We need the hollow core of a starter drive. Rollers turn it from outside, and it turns a sliding shaft inside. Positions run from its front end, where the pinion rests.

Outside:
- Ball bearings of 20 mm bore at 0.5 to 12.5 and 40 to 49 mm; inner rings 27 and 25.5 mm across.
- A gear runs on it, bored 27 mm from 15.4 to 35.8 and 24 mm to 38.8. In front, from 13.2, its closing parts are bored 24.4 mm.
- Six rollers, 6 x 20 mm, between gear and sleeve, each pressing with up to 18.5 kN.

Inside:
- Shaft journal, 16.45 mm.
- Its right-hand spline, 16 teeth, 95.15 mm lead, tips 16.45 mm, roots 13.56 mm, at 31 to 43 mm. It moves 13.5 mm forward.
- A 16.5 mm spring washer, standing at 43.5.

A cap, 16.2 to 20 mm across, lands on the rear end at 50 with up to 6.5 kN. A kick-back brings 98 N m, and 10.9 kN across the shaft, 21.5 mm in front. Greased for life; 100,000 yearly.

The rollers and the spline call for hard faces, so the sleeve is 16MnCr5, cold extruded as a tube, turned, case-hardened and ground. The race is 26.95 mm and the hubs beside it 23.95 mm, which gives the gear 0.05 mm of play. The hubs also form the shoulders for the bearings and touch only their inner rings.

The case, 0.65 mm deep, covers only the length between those shoulders. At the front undercut the wall is 1.55 mm, and a case from both faces would leave 0.25 mm of tough core.

A 16.5 mm bore, 21 mm long, guides the journal. The spline runs from 25 to 43.5 mm, so 4.5 mm stays in mesh when the shaft is forward. A form tool cuts its grooves to 16.65 mm; the bore is 16.9 mm at both ends of them, so the tool runs clear. The rear bore also takes the spring washer, and leaves a ring on which the cap lands at about 90 MPa.

CAD program (FreeCAD, mm):

```python
"""Sleeve.

Sizes named _Z are places from the pinion's face, 16 mm in front of the sleeve's front end. The last line brings that end to z = 0.
"""

import FreeCAD as App
import Part
from FreeCAD import Vector
from math import cos, pi, radians, sin, tan

EDGE, LEAD_CHAMFER = 0.3, 0.6
RUNNING_PLAY = 0.05
END_PLAY = 0.4
PINION_L = 16
SEAT_D, SEAT_FIT = 20, 0.012  # m5
FRONT_Z = 16.5
FRONT_W = 12
REAR_Z = 56
COVER_Z = 29.2
RIM_W = 3.6
SPIGOT_L = 2.4
GEAR_Z = COVER_Z + RIM_W - SPIGOT_L
ROLLER_L = 20
LAND_D = 27
HUB_D = 24
WASHER_T = 1
RACE_D = LAND_D - RUNNING_PLAY
RACE_Z = GEAR_Z + WASHER_T + END_PLAY / 2
SPLINE_TEETH = 16
SPLINE_MODULE = 0.8
HELIX = 25
LEAD = pi * SPLINE_MODULE * SPLINE_TEETH / sin(radians(HELIX))
NUT_Z = 41
NUT_END_Z = 59.5
NUT_BORE, NUT_ROOT_D, NUT_CONE = 14.2, 16.65, 1.4
GROOVE_ROOT_W, GROOVE_ANGLE = 1.7, 100  # in a section along the axis
BORE_D, RELIEF_D, RELIEF_Z, RELIEF_RAMP = 16.5, 16.9, 37, 0.7
SLEEVE_Z, SLEEVE_END_Z = PINION_L, 66
UNDERCUT_W, UNDERCUT_DEPTH, UNDERCUT_RAMP = 2, 0.2, 0.75
FRONT_UNDERCUT_R, REAR_UNDERCUT_R = 0.8, 0.5  # clear of the rings' least corners, 0.6 and 0.3 to ISO 15


def polar(r, angle):
    return Vector(r * cos(radians(angle)), r * sin(radians(angle)), 0)


def half_section(corners):
    """A face to revolve. Each corner is (diameter, z), with a third number for a chamfer, or a negative one for a radius."""
    points = [Vector(d / 2, 0, z) for d, z, *_ in corners]
    joints = []
    for i, corner in enumerate(corners):
        point = points[i]
        size = corner[2] if len(corner) == 3 else 0
        back = (points[i - 1] - point).normalize()
        ahead = (points[(i + 1) % len(points)] - point).normalize()
        if size < 0:
            half_angle = back.getAngle(ahead) / 2
            setback = -size / tan(half_angle)
            middle = point + (back + ahead).normalize() * (-size / sin(half_angle) + size)
            joint = Part.Arc(point + back * setback, middle, point + ahead * setback).toShape()
        elif size > 0:
            joint = Part.makeLine(point + back * size, point + ahead * size)
        else:
            setback, joint = 0, None
        if size > 0:
            setback = size
        joints.append((point + back * setback, joint, point + ahead * setback))

    edges = []
    for i, (start, joint, _) in enumerate(joints):
        edges.append(Part.makeLine(joints[i - 1][2], start))
        if joint:
            edges.append(joint)
    return Part.Face(Part.Wire(edges))


def nut_groove():
    """One groove of the sleeve's spline, across the axis and about +x."""
    depth = (NUT_ROOT_D - NUT_BORE) / 2 + EDGE
    flank = [polar(NUT_ROOT_D / 2 - h, 360 * (GROOVE_ROOT_W / 2 + h * tan(radians(GROOVE_ANGLE / 2))) / LEAD) for h in (0, depth / 2, depth)]
    other = [Vector(p.x, -p.y, 0) for p in flank]
    return Part.Wire([
        Part.Arc(other[0], Vector(NUT_ROOT_D / 2, 0, 0), flank[0]).toShape(),
        Part.Arc(flank[0], flank[1], flank[2]).toShape(),
        Part.makeLine(flank[2], other[2]),
        Part.Arc(other[2], other[1], other[0]).toShape(),
    ])


def spline_grooves(section, z0, z1, turn):
    """The right-hand grooves that cross z0 to z1 along the drive; turn is 0 on the shaft and half a pitch in the sleeve."""
    start, length = z0 - EDGE, z1 - z0 + 2 * EDGE
    axis = Part.Wire([Part.makeLine(Vector(0, 0, 0), Vector(0, 0, length))])
    sweep = Part.BRepOffsetAPI.MakePipeShell(axis)
    sweep.setAuxiliarySpine(Part.makeHelix(LEAD, length, 1), True, 0)
    sweep.add(section)
    sweep.build()
    sweep.makeSolid()
    groove = sweep.shape()
    return [
        groove.rotated(Vector(0, 0, 0), Vector(0, 0, 1), turn + 360 * (start / LEAD + k / SPLINE_TEETH)).translated(Vector(0, 0, start))
        for k in range(SPLINE_TEETH)
    ]


seat, undercut, hub = SEAT_D + SEAT_FIT, SEAT_D - 2 * UNDERCUT_DEPTH, HUB_D - RUNNING_PLAY
shoulder_z, race_end_z = FRONT_Z + FRONT_W, RACE_Z + ROLLER_L
profile = half_section([
    (seat, SLEEVE_Z, EDGE), (seat, shoulder_z - UNDERCUT_W),
    (undercut, shoulder_z - UNDERCUT_W + UNDERCUT_RAMP, -FRONT_UNDERCUT_R), (undercut, shoulder_z, -FRONT_UNDERCUT_R), (hub, shoulder_z, EDGE),
    (hub, RACE_Z), (RACE_D, RACE_Z, EDGE), (RACE_D, race_end_z, EDGE), (hub, race_end_z),
    (hub, REAR_Z, EDGE), (undercut, REAR_Z, -REAR_UNDERCUT_R), (undercut, REAR_Z + UNDERCUT_W - UNDERCUT_RAMP, -REAR_UNDERCUT_R),
    (seat, REAR_Z + UNDERCUT_W), (seat, SLEEVE_END_Z, EDGE),
    (RELIEF_D, SLEEVE_END_Z), (RELIEF_D, NUT_END_Z), (NUT_BORE, NUT_END_Z), (NUT_BORE, NUT_Z),
    (RELIEF_D, NUT_Z - NUT_CONE), (RELIEF_D, RELIEF_Z + RELIEF_RAMP), (BORE_D, RELIEF_Z), (BORE_D, SLEEVE_Z, LEAD_CHAMFER)])
sleeve = profile.revolve(Vector(0, 0, 0), Vector(0, 0, 1), 360)
sleeve = sleeve.cut(spline_grooves(nut_groove(), NUT_Z - NUT_CONE, NUT_END_Z, 180 / SPLINE_TEETH)).removeSplitter()

result = sleeve.translated(Vector(0, 0, -SLEEVE_Z))
Part.show(result)
```
